Driven wheel body of an 8.3 kg robotic mower. Distances run outward from the wheel's inner plane.

- Drive: a steel washer, 38 mm across, has its outer face at 12 mm. It has three 6.2 mm holes on a 13.5 mm radius, and a collar of 17 mm diameter that stands 3.46 mm proud. An M10 nut with a 30 mm washer tightens on the collar's end.
- The fixed gearbox nose, 44 mm across, reaches in to 5 mm.
- A soft tyre is moulded round the wheel to a 104 mm ground radius and needs at least 3 mm of thickness.
- Trim outside: a cone from 15.5 mm at radius 22 to 28.6 mm at radius 90. Its 2.5 mm pegs, 3 mm long, stand every 60° at radius 37, and at radius 87.3, 6.5° to either side.
- Hub cap: inward bead, 37.8 mm bore, upper face at 18.45 mm.
- Back cover: three 3.5 mm screws on radius 66, seats at 2.8 mm.
- Torque 2 N m, 4.5 peak; weight about 27 N.
- Wet grass and sun. 120,000 a year.

Torque must get from a steel washer into plastic without the nut crushing it. Three moulded pegs, 6 mm thick, enter the washer's holes. At 4.5 N m each takes 111 N, which is 3.9 MPa in shear. The hub's web is 3.5 mm thick, 0.04 mm more than the collar is long, so the nut tightens on steel and only nips the web. A 17.1 mm bore centres the wheel on the collar.

I mould it in PP-GF30, which is stiff, takes up no water and lets a soft tyre bond to it. The face is dished to meet the trim. Between six spokes it sinks into closed pockets with 3 mm floors, so there are no holes for grass. The rim is 3 mm thick and 96.6 mm in radius, which leaves the tyre 7.4 mm, tread included.

Four short hooks hold the cap's bead. Windows under them let the core reach through, so the tool needs no slides. Bosses for the back cover's screws stand behind three of the spokes.

The part in FreeCAD (millimetres):

```python
"""Drive wheel."""

import math
import FreeCAD as App
import Part
from FreeCAD import Vector

MEDIUM = (3.5, 6.6, 2.9, 2.8, 3.9)
CORE_DRAFT = 0.55
INSIDE_R, SMALL_INSIDE_R = 1.6, 1
RIM_R, FACE_R, HUB_R, HUB_WEB, FACE_CONE = 96.6, 90, 22, (12, 15.5), 0.193
SPOKES, POCKET = 6, ((29, 0, 7), (79, -29, 6), (87, 0, 70), (79, 29, 6))
POCKET_BLEND = 2
TRIM_PEG = 2.5
WHEEL_SCREWS = (66, 3)
CATCHES = 4
CAP_GROOVE = (1.8, 0.6)  # width and depth of the groove under the hub cap's rim, for its gate's vestige
DRIVE_PEGS = (13.5, 3)
DRIVE_PEG_D = 6
DRIVE_COLLAR_D = 17
ORIGIN, X_AXIS, Z_AXIS = Vector(0, 0, 0), Vector(1, 0, 0), Vector(0, 0, 1)


def polar(r, angle):
    return r * math.cos(math.radians(angle)), r * math.sin(math.radians(angle))


def polar_copies(shape, count, start=0.0):
    return [shape.rotated(ORIGIN, Z_AXIS, start + 360 / count * k) for k in range(count)]


def rectangle(x0, x1, y0, y1, r=0):
    return [(x0, y0, r), (x1, y0, r), (x1, y1, r), (x0, y1, r)]


def outline(corners, inset=0.0, z=0.0):
    """The closed wire through corners (x, y) or (x, y, radius), moved inward by inset."""
    p = [Vector(c[0], c[1], z) for c in corners]
    hand = math.copysign(1, sum(a.cross(b).z for a, b in zip(p, p[1:] + p[:1])))
    ends, arcs = [], []
    for k, corner in enumerate(corners):
        a, b = (p[k] - p[k - 1]).normalize(), (p[(k + 1) % len(p)] - p[k]).normalize()
        tip = p[k] + Vector(0, 0, hand).cross(a + b) * (inset / (1 + a.dot(b)))
        if len(corner) > 2 and corner[2]:
            r = max(corner[2] - inset * math.copysign(1, hand * a.cross(b).z), 0.3)
            half = math.acos(a.dot(b)) / 2
            middle = tip + (b - a).normalize() * (r * (1 / math.cos(half) - 1))
            ends.append((tip - a * (r * math.tan(half)), tip + b * (r * math.tan(half))))
            arcs.append([Part.Arc(ends[-1][0], middle, ends[-1][1]).toShape()])
        else:
            ends.append((tip, tip))
            arcs.append([])
    edges = []
    for k in range(len(p)):
        edges.append(Part.LineSegment(ends[k - 1][1], ends[k][0]).toShape())
        edges.extend(arcs[k])
    return Part.Wire(edges)


def pad(corners, root, tip, draft=0.0, inset=0.0, blend=0.0):
    """A drafted pad between two heights; subtracted, a pocket. blend: the radius round its tip."""
    wires = [outline(corners, inset + abs(z - root) * math.tan(math.radians(draft)), z) for z in (root, tip)]
    solid = Part.makeLoft(wires, True, True)
    if solid.Volume < 0:
        solid.reverse()
    if blend:
        solid = solid.makeFillet(blend, [e for e in solid.Edges if all(abs(v.Z - tip) < 0.01 for v in e.Vertexes)])
    return solid


def peg(x, y, root, tip, d, draft=0.7):
    """A boss or a core pin: d across at its tip, and wider toward its root."""
    way, length = math.copysign(1, tip - root), abs(tip - root)
    foot, direction = Vector(x, y, root), Vector(0, 0, way)
    if not draft:
        return Part.makeCylinder(d / 2, length, foot, direction)
    return Part.makeCone(d / 2 + length * math.tan(math.radians(draft)), d / 2, length, foot, direction)


def pilot(x, y, mouth, floor, screw):
    """The cored hole for a thread-forming screw; it has the pilot's size half way down."""
    return peg(x, y, mouth, floor, screw[3] - abs(floor - mouth) * math.tan(math.radians(CORE_DRAFT)), CORE_DRAFT)


def turned(corners, angle=360):
    """The profile (r, z[, corner radius]) revolved about z."""
    profile = Part.Face(outline(corners)).rotated(ORIGIN, X_AXIS, 90)
    return profile.revolve(ORIGIN, Z_AXIS, angle)


def face_z(r):
    return HUB_WEB[1] + FACE_CONE * (r - HUB_R)


def back_z(r):
    return HUB_WEB[0] + (face_z(FACE_R) - 3 - HUB_WEB[0]) * (r - HUB_R) / (FACE_R - HUB_R)


def face_layer(low, high):
    """The layer between two heights above the wheel's dished face."""
    return turned([(r, face_z(r) + z) for r, z in ((HUB_R, low), (FACE_R, low), (FACE_R, high), (HUB_R, high))])


def edges_on(part, height):
    """The edges that lie on the dished face or on its back, clear of the hub and the rim."""
    found = []
    for edge in part.Edges:
        if edge.Length < 1e-6:
            continue
        first, last = edge.ParameterRange
        places = [(math.hypot(p.x, p.y), p.z) for p in (edge.valueAt(first), edge.valueAt((first + last) / 2))]
        if all(abs(z - height(r)) < 0.01 and HUB_R + 1 < r < FACE_R - 0.5 for r, z in places):
            found.append(edge)
    return found


def trim_pegs():
    return [polar(r, 360 / SPOKES * k + turn) for k in range(SPOKES) for r, turn in ((37, 0), (87.3, 6.5), (87.3, -6.5))]


def wheel_screws():
    r, count = WHEEL_SCREWS
    return [polar(r, 360 / count * k) for k in range(count)]


RIM_SEAT = ((FACE_R, face_z(FACE_R)), (FACE_R + 0.1, 26.2), (RIM_R - 0.4, 26.2, 3), (RIM_R, 0))  # the tyre is moulded onto this
CATCH_Z, COLLAR_TOP = 18.5, 21.5
HUB_SEAM = 55.7  # the turned hub's seam runs through a catch window and along a spoke


def sectors(corners, angle):
    """Sectors of a turned profile, one for each of the hub cap's catches."""
    return polar_copies(turned(corners, angle), CATCHES, 180 / CATCHES - angle / 2)


def catch_windows():
    """Through these the core reaches under the hub cap's catches; their flanks lean where it shuts on the cavity."""
    top = CATCH_Z + 0.6
    ring = turned([(18.3, 5), (20.8, 5), (20.7, HUB_WEB[1] - CAP_GROOVE[1]), (20.3, top), (18.5, top)])
    window = pad(rectangle(15, 25, -3.7, 3.7), top + 1, 4, -3.5)
    return [solid for w in polar_copies(window, CATCHES, 180 / CATCHES) for solid in w.common(ring).Solids]


def make_drive_wheel():
    (low, high), bore = HUB_WEB, DRIVE_COLLAR_D / 2 + 0.05
    collar = [(16.6, high), (16.9, COLLAR_TOP), (18.5, COLLAR_TOP), (18.85, high)]
    wide, deep = CAP_GROOVE
    groove = [(HUB_R - wide, high), (HUB_R - wide + 0.1, high - deep), (HUB_R - 0.1, high - deep), (HUB_R, high)]
    rim = [(RIM_R - 3, 0), (RIM_R - 3.4, 23.4, INSIDE_R), (87.4, 23.4), (86.8, face_z(87) - 2.2)]
    washer_seat = [(HUB_R, low), (HUB_R - 0.2, 6.5), (19.5, 6.5), (19.3, low)]
    wheel = turned([(bore + 0.05, low), (bore, high), *collar, *groove, RIM_SEAT[0], (FACE_R, back_z(FACE_R)), *washer_seat])
    wheel = wheel.rotated(ORIGIN, Z_AXIS, HUB_SEAM)

    # the backs of the pockets between the spokes, and the screw bosses
    backs = polar_copies(pad(POCKET, 30, 6, 15, inset=-3.3, blend=3.5), SPOKES, 180 / SPOKES)
    backs += [peg(x, y, 30, 2.8, 7.4) for x, y in wheel_screws()]
    layer = face_layer(-25, -1.5)
    wheel = wheel.fuse([solid for back in backs for solid in back.common(layer).Solids])
    wheel = wheel.makeFillet(SMALL_INSIDE_R, edges_on(wheel, back_z))

    wheel = wheel.fuse(turned([*RIM_SEAT, *rim]).rotated(ORIGIN, Z_AXIS, 180 / SPOKES))
    wheel = wheel.cut(polar_copies(pad(POCKET, 30, 9, 15, inset=-0.5, blend=SMALL_INSIDE_R), SPOKES, 180 / SPOKES))
    wheel = wheel.makeFillet(POCKET_BLEND, edges_on(wheel, face_z))

    # Catches for the hub cap, the pegs that enter the drive washer, and holes
    wheel = wheel.cut(catch_windows())
    catches = sectors([(18, CATCH_Z), (19.35, CATCH_Z), (19.35, CATCH_Z + 0.9), (18.3, COLLAR_TOP), (18, COLLAR_TOP)], 20)
    r, count = DRIVE_PEGS
    drive_pegs = polar_copies(peg(r, 0, low + 1, low - 2.8, DRIVE_PEG_D, 1), count)
    wheel = wheel.fuse(catches + drive_pegs).removeSplitter()
    holes = [pilot(x, y, 0, 20, MEDIUM) for x, y in wheel_screws()]
    holes += [peg(x, y, 14, 31, TRIM_PEG + 0.1, 0) for x, y in trim_pegs()]
    return wheel.cut(holes)


result = make_drive_wheel()
Part.show(result)
```
